Design the lower half of a quadcopter's folding arm. Datum: fold axis; u outward, v across, z up from the joint with the upper half, whose beam is 15.2 wide and pod 29 round at u 50.

- Pivot: fixed post 5.6 round at its foot, narrowing upward at 0.7° a side to 5.4, between lug faces at z -4.3 and 4.6. The upper half's roof has a hole 8.1 round for the pivot's ring. Swing 136°, either way.
- The lower lug has notches at radius 8.4, down to z -5, at both ends of the swing. The arm must click into them and let go at 2 to 5 N, applied at u 50.
- A fixed buttress beside the post, radius 4.3 to 6.2, over 42° from square to the open arm, up to z -0.2, stops the arm when it is open. When it is folded, its side meets a fixed rib at u 20 to 21.4.
- Drive frame: plate from z -1 to 0, holes for 1.4 pins at (50, ±11.1), 1.4 mm screws from below at (26.5, 0) and (43.2, ±8.7).
- Gear 19 round at u 50, shaft head down to z -11.1; pinion at u 39.
- Guard's catch: barb 0.5 deep, just inside u 62.4.
- With legs folded, the aircraft rests on this part at z -27.
- Dry use, 0 to 40 °C; 800,000 a year.

The click is the hard part, and I make it from the arm's own floor. A tongue 8.4 mm wide and 2.1 mm thick is cut free by a 1 mm slot. Near the post it carries a ridge 1.05 mm high. Beside each notch the lug lifts it by 0.75 mm, its height less the 0.3 mm gap under the arm. Its flanks stand at 45°, which dry ABS cannot lock. The slot's ends sweep outward on a 3 mm radius, so the tongue's root has no sharp notch. The release force is still to be tested.

ABS, injection moulded, suits both the tongue and the thin bowl. The pivot ring is 8.6 mm tall, with a bore that narrows upward from 5.8 to 5.6 mm as the post does, and belongs wholly to this half, so the joint between the halves does not disturb the bearing. Behind it a slot takes the buttress, with a shoulder at each end for either direction of folding.

The bowl clears the gear and sweeps down into a hollow foot with a thicker sole. Shelves and two pins locate the frame. A block at u 62.4 holds the guard's barb.

CAD program (CadQuery, mm):

```python
"""Arm bottom. x is u and y is v; z counts from the foot's sole, 27 mm below the brief's datum."""

from math import cos, hypot, radians, sin, tan
import cadquery as cq

ARM_LONG = 50  # fold axis to rotor axis
SEAM = 27  # the arm's halves part at this height, the brief's z 0
DRAFT = 2
RIB_DRAFT = 0.7
SHUT_DRAFT = 3  # of a window's edges, along which the mould's halves shut on each other
GAP = 0.1
PLAY = 0.2
SMALL_CLEAR = 1.6
SMALL_WELL = 3
SCREW_FLOOR = 1.4  # plastic under a head
POST_D = 5.6
RING_D, RING_SLOT_R = 8.2, 6.4  # the arm bottom's pivot ring, and the slot behind it in which the buttress runs
DETENT_R = 8.4
DETENT_L = 1.8
DETENT_HIGH = 1.05
DETENT_TIP = 0.3
DETENT_FLANK = 45
TONGUE_FROM, TONGUE_TO, TONGUE_W, TONGUE_T, TONGUE_SLOT = 7.4, 23.5, 8.4, 2.1, 1
TONGUE_ROOT_R, TONGUE_SWEEP = 3, 45  # the slot's ends sweep outward on this radius and close round, so the tongue's root has no notch
ARM_HALF, ARM_LOW, ARM_HIGH, ARM_EDGE, ARM_WALL = 7.6, 23, 31.6, 0.9, 1
POD_R = 14.5
BOWL = [(ARM_LONG, POD_R, SEAM), (49.7, 14, 21.5), (48.9, 13.2, 16.5), (47.5, 11.5, 12.2), (45.3, 8.7, 8.4), (42.5, 5.5, 4.8), (39.8, 2.8, 1.7)]  # u, r, z: it sweeps down into the foot
FOOT_U, FOOT_R, FOOT_DRAFT, FOOT_SLOT, FOOT_SLOT_TOP = 37.3, 7.1, 1.5, 3.2, 10
NUB_R, NUB_D, NUB_Z = 11.9, 2.4, 11.3
ARM_SCREW_U = 26.5
POD_SCREW_R, POD_SCREW_ANGLE = 11.1, 128
LEDGE_W, LEDGE_IN, LEDGE_OUT, WELL_MOUTH = 3.2, 9.6, 12.6, 16  # a pod screw's well opens low in the bowl's side
FRAME_PIN_D = 1.4
CATCH_TIP = 12.4
PLATE_T = 1
PLATE_Z = SEAM - PLATE_T
FRAME_SEAT = PLATE_Z - SCREW_FLOOR  # of the three screws that close the arm through the frame


def slope(angle):
    return tan(radians(angle))


def polar(r, angle, u=0):
    return u + r * cos(radians(angle)), r * sin(radians(angle))


POD_SCREWS = [polar(POD_SCREW_R, side * POD_SCREW_ANGLE, ARM_LONG) for side in (1, -1)]


def block(x0, x1, y0, y1, z0, z1, draft=0):
    """A rib or pocket with these sides at z0, narrowing toward z1."""
    long, wide = abs(x1 - x0), abs(y1 - y0)
    base = cq.Workplane("XY", origin=((x0 + x1) / 2, (y0 + y1) / 2, z0)).rect(long, wide)
    if not draft:
        return base.extrude(z1 - z0)
    less = 2 * abs(z1 - z0) * slope(draft)
    return base.workplane(offset=z1 - z0).rect(long - less, wide - less).loft(ruled=True)


def peg(d, z0, z1, draft=0, at=(0, 0)):
    """A boss or core pin of diameter d at z0, narrowing toward z1."""
    return (
        cq.Workplane("XZ")
        .polyline([(0, z0), (d / 2, z0), (d / 2 - abs(z1 - z0) * slope(draft), z1), (0, z1)])
        .close()
        .revolve(360, (0, 0, 0), (0, 1, 0))
        .translate((at[0], at[1], 0))
    )


def lead_in(d, z, way, size=0.3, at=(0, 0)):
    """The chamfer at the mouth of a bore of diameter d that runs from z along way."""
    return peg(d + 2 * size, z, z + way * (size + 0.1), 45, at)


def sector(r0, r1, a0, a1, z0, z1):
    """Part of a ring."""
    middle = (a0 + a1) / 2
    return (
        cq.Workplane("XY", origin=(0, 0, z0))
        .moveTo(*polar(r0, a0))
        .lineTo(*polar(r1, a0))
        .threePointArc(polar(r1, middle), polar(r1, a1))
        .lineTo(*polar(r0, a1))
        .threePointArc(polar(r0, middle), polar(r0, a0))
        .close()
        .extrude(z1 - z0)
    )


def ridge(high, long, flank=DETENT_FLANK):
    """The detent's V, lying along u with its tip so far under the arm."""
    tip, spread = DETENT_TIP / 2, high / slope(flank)
    return (
        cq.Workplane("YZ", origin=(DETENT_R, 0, 0))
        .polyline([(-tip, ARM_LOW - high), (tip, ARM_LOW - high), (tip + spread, ARM_LOW), (-tip - spread, ARM_LOW)])
        .close()
        .extrude(long / 2, both=True)
    )


def beam(end, inset):
    """Half the arm's beam, from the seam down to the height end."""
    wide = 2 * (ARM_HALF - inset)
    part = (
        cq.Workplane("XY", origin=(ARM_LONG / 2, 0, SEAM))
        .slot2D(ARM_LONG + wide, wide)
        .extrude(end + inset - SEAM, taper=DRAFT)
    )
    edge = ARM_EDGE / 2 - inset / 2
    if edge > 0:
        part = part.faces("<Z").edges().chamfer(edge)
    return part


def drum(u, r, end, inset, edge, draft=DRAFT):
    """An upright round with a rounded end, from the seam down to the height end."""
    part = peg(2 * (r - inset), SEAM, end + inset, draft, (u, 0))
    if edge > inset:
        part = part.faces("<Z").edges().fillet(edge - inset)
    return part


def arm_low_body(inset=0):
    sections = []
    for k, (u, r, z) in enumerate(BOWL):
        (u0, r0, z0), (u1, r1, z1) = BOWL[max(k - 1, 0)], BOWL[min(k + 1, len(BOWL) - 1)]
        beside, ahead = (inset * (hypot(1, run / (z0 - z1)) if k else 1) for run in (r0 - r1, r0 + u0 - r1 - u1))  # the wall, measured level
        sections.append(cq.Wire.makeCircle(r - beside, cq.Vector(u + beside - ahead, 0, z), cq.Vector(0, 0, 1)))
    return (
        cq.Workplane(obj=cq.Solid.makeLoft(sections))
        .union(beam(ARM_LOW, inset))
        .union(drum(FOOT_U, FOOT_R, inset / 3, inset, 1.2 + inset / 2, FOOT_DRAFT))  # with a thicker sole
    )


def ledge(side, z0, z1, r0=LEDGE_IN, r1=LEDGE_OUT, wide=LEDGE_W, draft=0):
    """The shelf in the bowl on which the motor frame lies; below it, the well of its screw."""
    return (
        block(r0, r1, -wide / 2, wide / 2, z0, z1, draft)
        .rotate((0, 0, 0), (0, 0, 1), side * POD_SCREW_ANGLE)
        .translate((ARM_LONG, 0, 0))
    )


def arm_bottom_openings():
    """Screw wells, and the slots in the foot."""
    wells = [
        ledge(side, FRAME_SEAT, 3, LEDGE_IN - GAP / 2, POD_R + 1, LEDGE_W + GAP, -SHUT_DRAFT)
        .cut(ledge(side, FRAME_SEAT, WELL_MOUTH, LEDGE_OUT, 2 * POD_R, 3 * LEDGE_W, RIB_DRAFT))
        for side in (1, -1)
    ]  # above its mouth a well keeps the wall behind it
    wells += [block(FOOT_U - 1 - FOOT_SLOT / 2, FOOT_U - 1 + FOOT_SLOT / 2, side * 4.6, side * (FOOT_R + 1), FOOT_SLOT_TOP, -1, -SHUT_DRAFT) for side in (1, -1)]
    return wells + [peg(SMALL_WELL, FRAME_SEAT, ARM_LOW - 1, at=(ARM_SCREW_U, 0))]


floor, half = ARM_LOW + ARM_WALL / 2, ARM_HALF - ARM_WALL / 2
slot_v, slot_end = (TONGUE_W + TONGUE_SLOT) / 2, TONGUE_TO - TONGUE_SLOT / 2
run, flare = TONGUE_ROOT_R * sin(radians(TONGUE_SWEEP)), TONGUE_ROOT_R * (1 - cos(radians(TONGUE_SWEEP)))
bend = slot_end - run


def root(r, angle):
    """A point on the sweep of the tongue's slot, so far round from the bend."""
    return bend + r * sin(radians(angle)), slot_v + TONGUE_ROOT_R - r * cos(radians(angle))


# the guard's catch, the frame's shelves and the ribs under its pins
inside = block(ARM_LONG + CATCH_TIP, ARM_LONG + POD_R, -1.2, 1.2, SEAM, BOWL[3][2], -RIB_DRAFT)
for side in (1, -1):
    inside = (
        inside
        .union(ledge(side, FRAME_SEAT, PLATE_Z, r1=POD_R))
        .union(ledge(side, FRAME_SEAT, BOWL[3][2], LEDGE_OUT - GAP, POD_R, draft=-SHUT_DRAFT))
        .union(block(ARM_LONG - 0.8, ARM_LONG + 0.8, side * (POD_SCREW_R - 1), side * POD_R, PLATE_Z, BOWL[4][2], -RIB_DRAFT))
    )
inside = inside.intersect(arm_low_body(ARM_WALL / 2))

arm = (
    arm_low_body()
    .union(peg(NUB_D, NUB_Z, NUB_Z + 4, -DRAFT, (ARM_LONG + NUB_R, 0)))
    .union(peg(NUB_D + 0.7, NUB_Z + 2.6, BOWL[1][2], -1, (ARM_LONG + NUB_R, 0)))
    .cut(arm_low_body(ARM_WALL))
    .union(inside)
)
for side in (1, -1):
    arm = (
        arm
        .union(peg(FRAME_PIN_D, PLATE_Z, SEAM, at=(ARM_LONG, side * POD_SCREW_R)))
        .union(peg(FRAME_PIN_D, SEAM, SEAM + 0.8, 20, (ARM_LONG, side * POD_SCREW_R)))
    )

# the buttress's slot with a shoulder at each end, the pivot ring, a screw's seat and the detent's tongue
pad = [(TONGUE_FROM, slot_v), (bend, slot_v), (slot_end, slot_v + flare), (slot_end, half), (TONGUE_TO + 1.4, half)]
tongue_pad = (
    cq.Workplane("XY", origin=(0, 0, floor))
    .polyline([(u, -v) for u, v in pad] + pad[::-1])
    .close()
    .extrude(ARM_LOW + TONGUE_T - floor)
)
arm = (
    arm
    .cut(sector(POST_D / 2, RING_SLOT_R, 90, 270, ARM_LOW - 1, SEAM))
    .union(block(0, 2, -half, half, floor, SEAM, RIB_DRAFT))
    .union(peg(RING_D, ARM_LOW, ARM_HIGH, RIB_DRAFT))
    .cut(peg(POST_D + PLAY, ARM_LOW, ARM_HIGH, RIB_DRAFT))
    .cut(lead_in(POST_D + PLAY, ARM_LOW, 1))
    .union(peg(SMALL_WELL + 2, PLATE_Z, floor, at=(ARM_SCREW_U, 0)))
    .union(tongue_pad)
)
for opening in arm_bottom_openings():
    arm = arm.cut(opening)
for at in (*POD_SCREWS, (ARM_SCREW_U, 0)):
    arm = arm.cut(peg(SMALL_CLEAR, FRAME_SEAT, PLATE_Z, at=at))

near, far = TONGUE_ROOT_R - TONGUE_SLOT / 2, TONGUE_ROOT_R + TONGUE_SLOT / 2
cap_u, cap_v = polar(TONGUE_SLOT / 2, TONGUE_SWEEP, slot_end)
tongue_slot = (
    cq.Workplane("XY", origin=(0, 0, ARM_LOW))
    .moveTo(TONGUE_FROM - TONGUE_SLOT, 0)
    .lineTo(TONGUE_FROM - TONGUE_SLOT, TONGUE_W / 2 + TONGUE_SLOT)
    .lineTo(*root(near, 0))
    .threePointArc(root(near, TONGUE_SWEEP / 2), root(near, TONGUE_SWEEP))
    .threePointArc((cap_u, slot_v + flare + cap_v), root(far, TONGUE_SWEEP))
    .threePointArc(root(far, TONGUE_SWEEP / 2), root(far, 0))
    .lineTo(TONGUE_FROM, TONGUE_W / 2)
    .lineTo(TONGUE_FROM, 0)
    .close()
    .extrude(TONGUE_T)
    .mirror("XZ", union=True)
)
arm = arm.cut(tongue_slot).union(ridge(DETENT_HIGH, DETENT_L))

result = arm
```
